Circuit breakers 18 mm wide stand side by side on a rail; this is the right-hand shell of one. Datum, mm: x forward of the rail floor, y above the rail's centre, z from the middle plane.
- Meets the case's middle part at z 4.1; outer face at z 9; works reach z 7.6
- 2 mm rivets with 3.1 x 0.5 heads at (36.9, 27.2), (35.4, −25.3), (4.1, ±32.4), (56.6, −9.2)
- Toggle on the last rivet: drum 14 mm across, to z 5.6
- Pivot pin: 2 mm, at (42.5, 7.5), to z 8
- Add-on port: 12 x 5 at (46.7, 17.3), closed by a flush snap-in plug with a 15.05 x 7.05 x 0.75 plate
- Add-on's locating pin: 3 mm, at (46.5, −15.6)
- Driver holes 6.2 across at y ±31.9, and 5.2 square wire mouths, all centred on z 4.1
- Nose passes a 46 mm high window
- IP20; no side slides; 2,000,000 a year

From the works to the outer face there is 1.4 mm, so the side wall is 1.3 mm thick, or 1.1 mm across its sunk field. Within that field it thins to 1.05 mm over the terminal pockets, 0.85 mm where the finger grips cross them, and 0.75 mm over the end of the pivot pin's hole. The shell is moulded in flame-retardant PA6-GF30. Its seam lies on the axes of the driver holes and wire mouths. Each is therefore an open half-channel here, and the tool pulls straight, with 0.6° of draft on the main walls.

Neighbours touch this face, so the rivet heads sit in 0.7 mm deep counterbores and end 0.2 mm below it.

The wall alone is too thin for the plug to hook behind. A collar round the port runs inward to z 6.2, which puts 2.05 mm between the plug's seat and the edge that its legs catch. The hole for the add-on's pin is 3.3 mm across and blind. A 1.1 mm wall round it and 1.2 mm at its end keep the pin away from live parts.

A boss round the toggle's rivet ends 0.15 mm from the drum and guides it sideways.

CAD program (build123d, mm):

```python
"""Cover.

Here x runs back from the rail floor, so the brief's forward x is negative; v is the brief's y and w its z.
The partition is the case's middle part, and the base is its left-hand shell.
"""

from math import cos, radians, sin
from build123d import *

def polar(radius, angle, centre=(0, 0)):
    return centre[0] + radius * cos(radians(angle)), centre[1] + radius * sin(radians(angle))


def turned(point, angle, centre=(0, 0)):
    return polar(point[1], angle + 90, polar(point[0], angle, centre))


FRONT, NOSE_ROOT, SHOULDER, BACK = -60.5, -42.5, -39, 5.5
NOSE, END, HEEL = 22.5, 38.8, 36.9  # half heights
SIDE = 9  # half of an 18 mm module
INSIDE, SEAM, WALL, RIB = 7.7, 4.1, 1.4, 1.1
TERMINAL_WEB = 0.45
DRAFT, PLAY, EDGE = 0.6, 0.1, 0.6
RAIL_TOP, HOOK_TIP, LIP_SLOT, LEDGE = 17.6, 16.1, 1.1, -19.8  # rail TH 35, EN 60715
BACK_NOTCH, MARKER_X, MARKER_WIDTH = (5.7, 28.8), -33.8, 3.9
FIELD_DEPTH, GRIP, GRIP_DEPTH = 0.2, (7.3, 1.3), 0.2
GRIPS = [(x, v) for x in (-22.8, -12.6) for v in (31.3, 33.4)] + [(-17.7, -31.3), (-17.7, -33.4)]
PORT, PORT_SIZE = (-46.7, 17.3), (15.2, 7.2)
PORT_OPENING = (12, 5)
PORT_COLLAR = 6.2
PLUG_T = 0.75
DOWEL_HOLE, DOWEL_HOLE_D = (-46.5, -15.6), 3.3
HUB, HUB_R, PINHOLE_R, PINHOLE_D = (-56.6, -9.2), 7.2, 5.9, 1.3
RIVETS = [(-36.9, 27.2), (-35.4, -25.3), (-4.1, 32.4), (-4.1, -32.4), HUB]
RIVET_D = 2
RIVET_SEAT = 8.3
COUNTERBORE_D = 4.4
BUSH_R, LAP, VENT_X = 2, 3, (-8.45, -6.75)  # bushes round the rivets and tongues lap the seams
HANDLE_OFF, THROW, HANDLE_REACH, HANDLE_ROOT, HANDLE_TIP = 223, 86, 12.3, 3.1, 1.95
DRUM_R = 7
DRUM_END = 5.6
AXLE_R = 2.4
PIVOT, PIN_D, PIN_LENGTH, SLEEVE_D, SLEEVE_END = (-42.5, 7.5), 2, 16, 4, 6.4
ARM_RING_R = 3.6
TERMINAL_V, COLLAR_D, COLLAR_HEIGHT = 31.9, 8, 1
SCREW_D = 4
SCREW_LENGTH = 9
SCREW_HEAD = (7, 2.6)
DRIVER_D = 6.2
TONGUE_X = -20
TONGUE_T = 1.5
POCKET_V, POCKET_WALL, POCKET_BACK, MOUTH = (27.3, 35.65), 26.2, -13, 5.2
GUARD_END, GUARD_WIDTH = 10.35, 4  # the tail that shuts the mouth behind a raised cage
SLEEVE = (TONGUE_X + GUARD_END + 0.15, POCKET_V[1] - 1.5, 0.9)  # end, inner side and wall of its slot
SCREW_SEAT = TONGUE_X - TONGUE_T / 2 - SCREW_LENGTH
YOKE_END = -31
PHASE_SPAN = (1.7, 7)
NEUTRAL_SPAN = (-7.5, -3.7)
CALIBRATION = (-7.6, 27.4)
CALIBRATION_D = 2
CALIBRATION_HEAD = (3.8, 2)
CHUTE = (-12.9, -12.2)
CHEEK = (18.8, 8)
SHIELD, SHIELD_T = [(-22.3, -6.9, 1), (-3.5, -6.9, 1), (-3.5, 3.5, 1), (-14.5, 9.3, 1), (-22.3, 9.3, 1)], 1
GROOVE_X = (1.75, 4.05)
GROOVE_V = (-35.5, -22.5)


def figure(*points, radius=0):
    """A polygon; a third number, or radius, rounds a corner."""
    with BuildSketch() as sketch:
        Polygon(*[point[:2] for point in points])
        for x, y, *own in points:
            if rounding := own[0] if own else radius:
                fillet(sketch.vertices().sort_by_distance((x, y, 0))[0], rounding)
    return sketch.sketch


def block(x0, x1, v0, v1, radius=0):
    return figure((x0, v0), (x1, v0), (x1, v1), (x0, v1), radius=radius)


def disc(centre, radius):
    with BuildSketch() as sketch:
        with Locations(centre):
            Circle(radius)
    return sketch.sketch


def oval(centre, length, width, angle=0):
    with BuildSketch() as sketch:
        with Locations(centre):
            SlotOverall(length, width, rotation=angle)
    return sketch.sketch


def prism(sketch, start, end, draft=DRAFT):
    """The sketch at w = start, extruded to w = end and narrowing on the way."""
    root = Plane((0, 0, start), z_dir=(0, 0, end - start))
    solids = [Solid.extrude(Pos(Z=start) * face, (0, 0, end - start)) for face in sketch.faces()]
    return [s.draft([f for f in s.faces() if abs(f.normal_at().Z) < 0.5], root, draft) if draft else s for s in solids]


def case_outline():
    return figure((FRONT, NOSE, 0.8), (FRONT, -NOSE, 0.8), (NOSE_ROOT, -NOSE), (SHOULDER, -26), (SHOULDER, -END, 0.8),
                  (-10.6, -END), (-4.1, -HEEL), (BACK, -HEEL, 1), (BACK, -21.8), (3.3, LEDGE), (0, LEDGE), (0, RAIL_TOP),
                  (LIP_SLOT, RAIL_TOP), (1.5, HOOK_TIP), (BACK, HOOK_TIP, 0.8), (BACK, HEEL, 1), (-4.1, HEEL), (-10.6, END),
                  (SHOULDER, END, 0.8), (SHOULDER, 26), (NOSE_ROOT, NOSE))


def edge_notches():
    """What runs across the whole width: the handle's way between its two stops, and three grooves."""
    flank = [(0, HANDLE_ROOT + 0.03), (HANDLE_REACH, HANDLE_TIP + 0.03)]
    with BuildSketch() as sketch:
        add(figure(*[turned(p, HANDLE_OFF, HUB) for p in flank],
                   *[turned((x, -y), HANDLE_OFF - THROW, HUB) for x, y in reversed(flank)]))
        add(disc(BACK_NOTCH, 1.2))
        with Locations((MARKER_X, END), (MARKER_X, -END)):
            Rectangle(MARKER_WIDTH, 0.8)
    return sketch.sketch


def main_room():
    front, nose, back, channel = FRONT + WALL, NOSE - WALL, BACK - WALL, POCKET_BACK + RIB
    end, inner, wall = SLEEVE
    duct = [(channel, POCKET_WALL), (channel, inner - wall), (end + wall, inner - wall), (end + wall, 36.6, 0), (-6.45, 36.1, 0), (-6.45, 29.5, 2.2)]
    return figure((front, nose), (front, -nose), (YOKE_END + 1, -nose, 0), (YOKE_END + 1, -NOSE, 0), (-32.4, -NOSE), (-32.4, -POCKET_WALL),
                  *[(x, -v, *own) for x, v, *own in duct], (-3.2, -29.5), (-3.2, -18.6, 0), (-1, -18.6, 0), (-1, 18.6, 0),
                  (back, 18.6, 0), (back, 26.3), (3.1, 27.5), (3.1, 30.1), (back, 31.3), (back, 35.5), (-1.2, 35.5),
                  (-1.2, 29.5, 2.2), *reversed(duct), (-32.5, POCKET_WALL), (-34.4, 24.3), (-38.7, 24.3), (-41.9, nose), radius=0.5)


def terminal_pockets():
    """For cage and screw head; the wall between them takes the screwdriver's push."""
    head, shank = SCREW_HEAD[0] / 2 + 0.15, SCREW_D / 2 + 0.25
    with BuildSketch() as sketch:
        add(block(SCREW_SEAT + RIB, POCKET_BACK, *POCKET_V))
        add(block(SCREW_SEAT, POCKET_BACK, TERMINAL_V - shank, TERMINAL_V + shank))
        add(block(SCREW_SEAT - SCREW_HEAD[1] - 0.25, SCREW_SEAT + PLAY, TERMINAL_V - head, TERMINAL_V + head))
        mirror(about=Plane.XZ)
    return sketch.sketch


def corner_cores():
    with BuildSketch() as sketch:
        add(block(SHOULDER + WALL, -34.2, 36, 37.4, 0.4))
        mirror(about=Plane.XZ)
        add(figure((-41.2, -22.2), (-36.8, -22.2), (-38.7, -24.7), radius=0.5))
    return sketch.sketch


def seam_tongues(play=0):
    """They stand on the partition and enter a shell: a bush round each rivet but the toggle's, and a lap round each cage's guard."""
    end, inner, wall = SLEEVE
    x, v = RIVETS[0]
    with BuildSketch() as sketch:
        add(block(POCKET_BACK - play, end + wall + play, inner - play, POCKET_V[1] + wall + play))
        if play:  # the seat of a back bush is open to the duct
            add(oval(polar(2, 180, RIVETS[2]), 5, 2.7))
        else:
            add(block(POCKET_BACK, end, inner, POCKET_V[1]), mode=Mode.SUBTRACT)
        mirror(about=Plane.XZ)
        with Locations(RIVETS[1:4]):
            Circle(BUSH_R + play)
        add(disc((x, v), BUSH_R + play) & block(x - 0.9 - play, 0, 0, TERMINAL_V - DRIVER_D / 2))  # flat toward shoulder and screw hole
        if play:
            add(block(x - 0.9 - play, x + BUSH_R + play, v, TERMINAL_V))
    return sketch.sketch


def phase_walls():
    """Walls that partition and cover share: the calibration screw's pocket, and the baffle between chute and line plate."""
    (x, v), half, height = CALIBRATION, CALIBRATION_HEAD[0] / 2 + 0.2, CALIBRATION_HEAD[1] + PLAY / 2
    with BuildSketch() as sketch:
        add(block(POCKET_BACK + 0.5, x + half + RIB, POCKET_WALL, v + height + RIB))
        add(block(x - half, x + half, v, v + height), mode=Mode.SUBTRACT)
        add(block(POCKET_BACK + RIB, x - half - RIB, v, v + height + RIB), mode=Mode.SUBTRACT)
        add(figure((-19, -26.7), (-17.8, -26.7), (-17.8, -22, 2.2), (-25.8, -22), (-25.8, -17.8), (-27, -17.8), (-27, -23.2, 1), (-19, -23.2, 1)))
    return sketch.sketch


def collars(start, end):
    """The raised rims round the screw holes, from a hole's axis at w = start to w = end."""
    with BuildPart() as part:
        with BuildSketch(Plane.YZ.offset(SHOULDER + 0.5)):
            with Locations([(v, (start + end) / 2) for v in (-TERMINAL_V, TERMINAL_V)]):
                SlotOverall(abs(end - start) + COLLAR_D, COLLAR_D, rotation=90)
        extrude(amount=-COLLAR_HEIGHT - 0.5)
        fillet(part.edges().group_by(Axis.X)[0], 0.5)
    return part.part


def seam_openings(side, reach):
    """Screw holes, wire mouths, plate slots and vents that are halved by a seam, toward w = reach."""
    seam = side * SEAM
    way = 1 if reach > seam else -1
    plate = PHASE_SPAN if side > 0 else NEUTRAL_SPAN
    plate_edge = plate[way > 0] + way * PLAY / 2
    face = TONGUE_X + TONGUE_T / 2
    with BuildPart() as part:
        for end in 1, -1:
            with Locations(Plane((SCREW_SEAT, end * TERMINAL_V, seam), z_dir=(-1, 0, 0))):
                Cylinder(DRIVER_D / 2, SCREW_SEAT - NOSE_ROOT, align=(Align.CENTER, Align.CENTER, Align.MIN))
            mouth = figure((face, end * 35), (face + MOUTH, end * 35), (face + MOUTH, end * 37), (face + MOUTH + 1, end * 40),
                           (face - 1, end * 40), (face, end * 37))
            add(prism(mouth, seam, seam + way * MOUTH / 2, 0))
            add(prism(block(POCKET_BACK - 1, SLEEVE[0], end * SLEEVE[1], end * POCKET_V[1]), seam, seam + way * (GUARD_WIDTH / 2 + 0.25), 0))
            add(prism(block(face - TONGUE_T - PLAY, face + PLAY, end * 26, end * 27.5), seam, plate_edge, 0))
        if side > 0:
            with Locations(Plane((CALIBRATION[0], POCKET_WALL, seam), z_dir=(0, 1, 0))):
                Cylinder((CALIBRATION_D + PLAY) / 2, END - POCKET_WALL, align=(Align.CENTER, Align.CENTER, Align.MIN))
        if side > 0 or way < 0:  # arc vents
            add(prism(block(*VENT_X, -40, -35), seam, seam + way * (3 if reach else 6)))
    return part.part


def arc_beds():
    """The low frame that seats a chute cheek and an arc shield."""
    with BuildSketch() as sketch:
        add(figure((-23.7, -17.4, 1), (-0.5, -17.4), (-0.5, 3.5), (-14.2, 10.7, 1), (-23.7, 10.7, 1)))
        offset(figure(*SHIELD), 0.3, mode=Mode.SUBTRACT)  # the tile is used as fired
        with Locations(CHUTE):
            Rectangle(CHEEK[0] + 2 * PLAY, CHEEK[1] + 2 * PLAY, mode=Mode.SUBTRACT)
    return sketch.sketch


def side_field():
    with BuildSketch() as sketch:
        add(figure((-31, 40, 0), (-31, 12.5), (-54, 12.5), (-54, HUB[1], 0), (-47.1, HUB[1], 0), (-42.6, -16, 1), (-31, -16),
                   (-31, -40, 0), (1.5, -40, 0), (1.5, -25.5), (-5.5, -25.5), (-5.5, 25.5), (1.5, 25.5), (1.5, 40, 0), radius=1.5))
        add(disc(HUB, 11), mode=Mode.SUBTRACT)
    return sketch.sketch


def shell_outside(side):
    """A shell before it is hollowed: side 1 is the cover, -1 the base."""
    seam, face, field = side * SEAM, side * SIDE, side * (SIDE - FIELD_DEPTH)
    with BuildPart() as part:
        add(prism(case_outline(), seam, face))
        rim = part.faces().sort_by(Axis.Z)[-(side > 0)].edges()
        chamfer(rim, EDGE)
        add(collars(seam, -seam) & prism(block(FRONT, 0, -END, END), seam, face, 0)[0])
        add(prism(edge_notches(), face, seam), mode=Mode.SUBTRACT)
        add(prism(disc(HUB, HUB_R), seam, face))
        add(prism(side_field(), face, face - side * FIELD_DEPTH, 45), mode=Mode.SUBTRACT)
        add(prism(disc(HUB, 7.5) - disc(HUB, 3.4), face, face - side * 0.3, 45), mode=Mode.SUBTRACT)
        for grip in GRIPS:
            add(prism(oval(grip, *GRIP), field, field - side * GRIP_DEPTH, 45), mode=Mode.SUBTRACT)
        for pocket in block(MARKER_X - MARKER_WIDTH / 2, MARKER_X + MARKER_WIDTH / 2, 36.4, 40), block(-1.9, 1, 10.5, 14.5):
            add(prism(pocket, face, face - side * 1.3, 0), mode=Mode.SUBTRACT)
        x, v = RIVETS[0]
        counterbores = [oval((x - 2, v), COUNTERBORE_D + 4, COUNTERBORE_D)] + [disc(at, COUNTERBORE_D / 2) for at in RIVETS[1:]]
        for counterbore, at in zip(counterbores, RIVETS):
            add(prism(counterbore, face, side * RIVET_SEAT, 10), mode=Mode.SUBTRACT)
            add(prism(disc(at, (RIVET_D + PLAY) / 2), face, seam, 0), mode=Mode.SUBTRACT)
        add(prism(disc(polar(PINHOLE_R, 180, HUB), PINHOLE_D / 2), face, seam, 0), mode=Mode.SUBTRACT)
        if side > 0:
            add(prism(oval(PORT, *PORT_SIZE), face, face - PLUG_T, 0), mode=Mode.SUBTRACT)
            add(prism(disc(DOWEL_HOLE, DOWEL_HOLE_D / 2), face, seam + 1.2), mode=Mode.SUBTRACT)
    return part.part


side = 1

seam, floor = side * SEAM, side * INSIDE
with BuildSketch() as room:
    add(main_room())
    add(figure((-57, 1.5), (-59.4, -3.2), (-61.1, -5.8), (-62.1, -7.5, 0.8), (-60.9, -9.2), (-59.9, -12.5), (-57, -14)))  # for crank and spring
    if side > 0:
        add(disc(DOWEL_HOLE, DOWEL_HOLE_D / 2 + RIB), mode=Mode.SUBTRACT)
with BuildPart() as part:
    add(shell_outside(side))
    for hollow in room.sketch, block(*GROOVE_X, *GROOVE_V), block(-1.1, 0.65, GROOVE_V[0], -21.2, 0.4):
        add(prism(hollow, seam, floor), mode=Mode.SUBTRACT)
    add(prism(terminal_pockets(), seam, side * (2 * SEAM - TERMINAL_WEB)), mode=Mode.SUBTRACT)
    if side > 0:
        add(prism(phase_walls(), floor, seam))
    add(prism(seam_tongues(PLAY / 2), seam, side * (SEAM + LAP + PLAY / 2), 0), mode=Mode.SUBTRACT)
    add(prism(corner_cores(), seam, side * 6.4, 0), mode=Mode.SUBTRACT)
    add(prism(disc(HUB, DRUM_R + 0.3), seam, side * (DRUM_END + 0.15), 0), mode=Mode.SUBTRACT)
    add(seam_openings(side, floor), mode=Mode.SUBTRACT)
    add(prism(disc(HUB, AXLE_R) - disc(HUB, (RIVET_D + PLAY) / 2), floor, side * (DRUM_END + 0.15), 0))
    add(prism(block(-3, -0.5, 9.4, 15.6), floor, side * 6.6, 0))  # backs the edge pocket
    add(prism(disc(PIVOT, SLEEVE_D / 2 - PLAY if side > 0 else ARM_RING_R), floor, side * (SLEEVE_END + PLAY), 0))
    with Locations(Plane((*PIVOT, side * (SLEEVE_END + PLAY)), z_dir=(0, 0, -side))):
        CounterSinkHole(PIN_D / 2 + 0.02, PIN_D / 2 + 0.3, PIN_LENGTH / 2 - SLEEVE_END - PLAY / 2)
    if side > 0:
        add(prism(arc_beds(), floor, floor - SHIELD_T, 0))
        add(prism(oval(PORT, PORT_SIZE[0] + 1.2, PORT_SIZE[1] + 1.2), floor, PORT_COLLAR, 0))
        with Locations((*PORT, floor)):
            Box(*PORT_OPENING, 2 * (floor - SEAM), mode=Mode.SUBTRACT)

result = part.part
```
